A mower's owner turns a dial by 50 degrees each way to set the cutting height. This part joins dial and ramp drum. Heights are above ground, angles as at mid-setting.
- Drum: top at 188 mm; 2.9 mm screws at radius 58.5, at 40, 160 and 280 degrees.
- Three cutter lugs ride on its ramps, 120 degrees apart from 0. Relative to the drum their tops rise from 144.5 mm at −50 degrees to 184.5 at +50. Radii 46 to 52 are free above them. The part must drive them down.
- Dial: D-shaped socket, 15.15 mm, flat 5 mm off the axis, top at 276; catch window 5 wide, 243 to 247. It must pull off by hand.
- Lid: 16 mm shaft seal at 215 to 222; thrust face at 197.5.
- Fixed ball plunger, 5 mm, 6 to 12 N, at radius 47, 230 degrees, in a 10 mm boss ending at 192.6; nine settings.
- A 4.5 mm lead passes at radius 30, 50 degrees.
- 20,000 yearly.

Acetal suits a part that clicks, snaps and rubs on a seal, and moulding puts all of those functions into one piece.

A 3 mm disc lies on the drum. Under it hang three fins, between radii 47.2 and 50.2, whose lower edges follow the ramps 3 mm above the lugs. They push the cutter down if dirt holds it, and keep it there when the mower is turned over.

On top are nine notches, 12.5 degrees apart and 3.6 mm wide. The ball rests on their edges at about 46 degrees, so 6 to 12 N gives 0.3 to 0.6 N m at 47 mm. Two 6 mm pins meet the plunger's boss at the ends of the swing.

The spindle is hollow, for an even wall, and about 16 mm across at the seal. A shoulder at 197 mm meets the lid when the dial is pulled. The dial's barb stands out 0.7 mm with a holding face at 35 degrees, so it lets go by hand. A slot of 128 degrees clears the lead through the whole swing.

CAD program (CadQuery, mm):

```python
"""Drum cap. Carries the spindle, the detent's notches, the two end stops and the fins."""

import math
import cadquery as cq

WALL = 3
THIN_WALL = 2.5
DRAFT = 1
BORE_DRAFT = 0.6
CORNER_R = 1.5
ROOT_R = 1
SMALL_CLEAR = 3.2
CUT_LOW, CUT_HEIGHT, CUT_HIGH, CUT_STEP = 30, 50, 70, 5
DIAL_SWING = 50  # degrees each way
DIAL_Z = 256
CATCH_L = 16
CATCH_WINDOW = (5, -13, -9)
BARB = 0.7
BARB_ANGLE = 35  # of its holding face, from level: the dial pulls off with about 30 N
CUP_TOP = 114.5
DRUM_TOP = 188
DRUM_SCREW_R = 58.5
DRUM_SCREW_ANGLE = 40
SETTINGS = (CUT_HIGH - CUT_LOW) // CUT_STEP + 1
FIN_R, FIN_PLAY = (47.2, 50.2), 3  # fins under the cap hold the lugs down on their ramps
CAP_R, CAP_SHOULDER_Z, CABLE_ANGLE, CABLE_R = 56, 197, 50, 30
DETENT_R, DETENT_ANGLE, NOTCH_W, STOP_PIN_D, PLUNGER_BOSS_D = 47, 230, 3.6, 6, 10
SPINDLE_TIP_D = 15
SPINDLE_FLAT = 5
SPINDLE_TOP_Z = 276
SPINDLE_FLAT_Z = DIAL_Z - CATCH_L - 1


def rise(angle):
    return math.tan(math.radians(angle))


def polar(r, angle):
    return r * math.cos(math.radians(angle)), r * math.sin(math.radians(angle))


def around(r, count, start=0):
    return [polar(r, start + 360 * k / count) for k in range(count)]


def lathe(*outline):
    """An outline of (r, z), revolved about z."""
    return cq.Workplane("XZ").polyline(outline).close().revolve()


def pin(d, root, tip, draft=DRAFT):
    """A drafted round, d across at its tip and wider at its root."""
    return lathe((0, root), (d / 2 + abs(tip - root) * rise(draft), root), (d / 2, tip), (0, tip))


def bosses(places, d, root, tip, draft=DRAFT):
    boss = pin(d, root, tip, draft).val()
    return cq.Workplane().pushPoints(places).eachpoint(lambda loc: boss.moved(loc))


def holes(places, d, mouth, floor, draft=0):
    """Holes, d across at the mouth."""
    return bosses(places, d - 2 * abs(floor - mouth) * rise(draft), mouth, floor, draft)


def sector(inner, outer, start, end, z):
    """A piece of a ring between two angles, at the height z."""
    middle = (start + end) / 2
    return (
        cq.Workplane(origin=(0, 0, z))
        .moveTo(*polar(inner, start))
        .threePointArc(polar(inner, middle), polar(inner, end))
        .lineTo(*polar(outer, end))
        .threePointArc(polar(outer, middle), polar(outer, start))
        .close()
    )


def from_front(corners, half):
    """An outline in x and z, drawn to both sides of the middle."""
    return cq.Workplane("XZ").polyline(corners).close().extrude(half, both=True)


def spindle_flat(z):
    """The x of the D's flat at that height above the floor."""
    return SPINDLE_FLAT + (SPINDLE_TOP_Z - z) * rise(BORE_DRAFT)


def spindle_end(root, tip):
    """The D that joins dial and drum cap."""
    flat = from_front([(spindle_flat(root), root), (20, root), (20, tip), (spindle_flat(tip), tip)], 15)
    return pin(SPINDLE_TIP_D, root, tip, BORE_DRAFT).cut(flat)


def hold_down_fin():
    """Its lower edge follows a ramp, over the lug's top: it drives the cutter down, and holds it when the mower is turned over."""
    edge = lambda angle: CUT_HEIGHT + CUP_TOP + FIN_PLAY + angle * (CUT_HIGH - CUT_LOW) / (2 * DIAL_SWING)
    (inner, outer), start, end = FIN_R, -DIAL_SWING - 4, DIAL_SWING - 5
    low = edge(start) - 1
    lean = (DRUM_TOP - low) * rise(BORE_DRAFT)
    rings = [
        sector(inner + k * lean, outer - k * lean, start + k * DRAFT, end - k * DRAFT, z).val()
        for k, z in enumerate((DRUM_TOP, low))
    ]
    cuts = [
        cq.Wire.makePolygon(
            [cq.Vector(*polar(r, a), z) for r, z in ((30, 90), (60, 90), (60, edge(a)), (30, edge(a)))], close=True
        )
        for a in range(start - 1, end + 10, 10)
    ]
    fin = cq.Workplane(obj=cq.Solid.makeLoft(rings, True))
    return fin.cut(cq.Workplane(obj=cq.Solid.makeLoft(cuts, True)))


def is_fin_root(edge):
    start = edge.startPoint()
    return abs(edge.Center().z - DRUM_TOP) < 0.01 and math.hypot(start.x, start.y) < FIN_R[1] + 0.1


def is_stop_pin_root(edge):
    return edge.geomType() == "CIRCLE" and abs(edge.Center().z - top) < 0.01 and edge.radius() < STOP_PIN_D / 2 + 1


top, screws = DRUM_TOP + WALL, around(DRUM_SCREW_R, 3, DRUM_SCREW_ANGLE)
stop = DIAL_SWING + 2 * math.degrees(math.asin((PLUNGER_BOSS_D + STOP_PIN_D + 0.25) / 4 / DETENT_R))
stop_pins, hook = [polar(DETENT_R, DETENT_ANGLE + side * stop) for side in (1, -1)], DIAL_Z + CATCH_WINDOW[1]
x, core_d = spindle_flat(hook), SPINDLE_TIP_D - 2 * THIN_WALL
barb = from_front(
    [
        (x - 0.5, hook - 0.5 * rise(BARB_ANGLE)),
        (x + BARB, hook + BARB * rise(BARB_ANGLE)),
        (x + BARB, hook + 1.4),
        (x - 0.5, hook + 4.5),
    ],
    CATCH_WINDOW[0] / 2 - 0.4,
)
core_x = SPINDLE_FLAT - THIN_WALL
core_flat = from_front(
    [
        (core_x, SPINDLE_FLAT_Z),
        (20, SPINDLE_FLAT_Z),
        (20, SPINDLE_TOP_Z),
        (core_x + (SPINDLE_TOP_Z - SPINDLE_FLAT_Z) * rise(BORE_DRAFT), SPINDLE_TOP_Z),
    ],
    15,
)

# plate and shoulder, with the screws' bosses
cap = lathe((0, DRUM_TOP), (CAP_R, DRUM_TOP), (CAP_R, top), (10.2, top), (10, CAP_SHOULDER_Z), (0, CAP_SHOULDER_Z))
cap = cap.edges(cq.selectors.RadiusNthSelector(1)).fillet(CORNER_R)
cap = cap.union(bosses(screws, 9, DRUM_TOP, top, 0))

# fins
fin = hold_down_fin()
for k in range(3):
    cap = cap.union(fin.rotate((0, 0, 0), (0, 0, 1), 120 * k))
cap = cap.edges().filter(is_fin_root).fillet(ROOT_R - 0.2)

# spindle
spindle_d = SPINDLE_TIP_D + 2 * (SPINDLE_TOP_Z - SPINDLE_FLAT_Z) * rise(BORE_DRAFT)
cap = (
    cap.union(pin(spindle_d, CAP_SHOULDER_Z, SPINDLE_FLAT_Z, BORE_DRAFT - 0.05))
    .union(spindle_end(SPINDLE_FLAT_Z, SPINDLE_TOP_Z))
    .union(barb)
)

# they stop against the side of the plunger's boss
cap = cap.union(bosses(stop_pins, STOP_PIN_D, top, top + 8))
cap = cap.edges().filter(is_stop_pin_root).fillet(ROOT_R / 2)

# bores, screw holes and the cable's slot
cap = (
    cap.cut(holes(stop_pins, STOP_PIN_D - 3.5, DRUM_TOP, top + 6, BORE_DRAFT))
    .cut(holes([(0, 0)], 12, DRUM_TOP, SPINDLE_FLAT_Z - WALL, BORE_DRAFT))
    .cut(pin(core_d, SPINDLE_TOP_Z, SPINDLE_FLAT_Z, BORE_DRAFT).cut(core_flat))
    .cut(holes(screws, SMALL_CLEAR, DRUM_TOP, top))
    .cut(
        sector(
            CABLE_R - 9, CABLE_R + 9, CABLE_ANGLE - DIAL_SWING - 14, CABLE_ANGLE + DIAL_SWING + 14, DRUM_TOP
        ).extrude(WALL)
    )
)

# the detent's notches
notch = (
    cq.Workplane("YZ")
    .polyline([(-NOTCH_W / 2, top), (1.2 - NOTCH_W / 2, top - 1.2), (NOTCH_W / 2 - 1.2, top - 1.2), (NOTCH_W / 2, top)])
    .close()
    .extrude(3.5, both=True)
    .val()
)
cap = cap.cut(
    cq.Workplane()
    .polarArray(DETENT_R, DETENT_ANGLE - DIAL_SWING, 2 * DIAL_SWING, SETTINGS)
    .eachpoint(lambda loc: notch.moved(loc))
)

result = cap
```
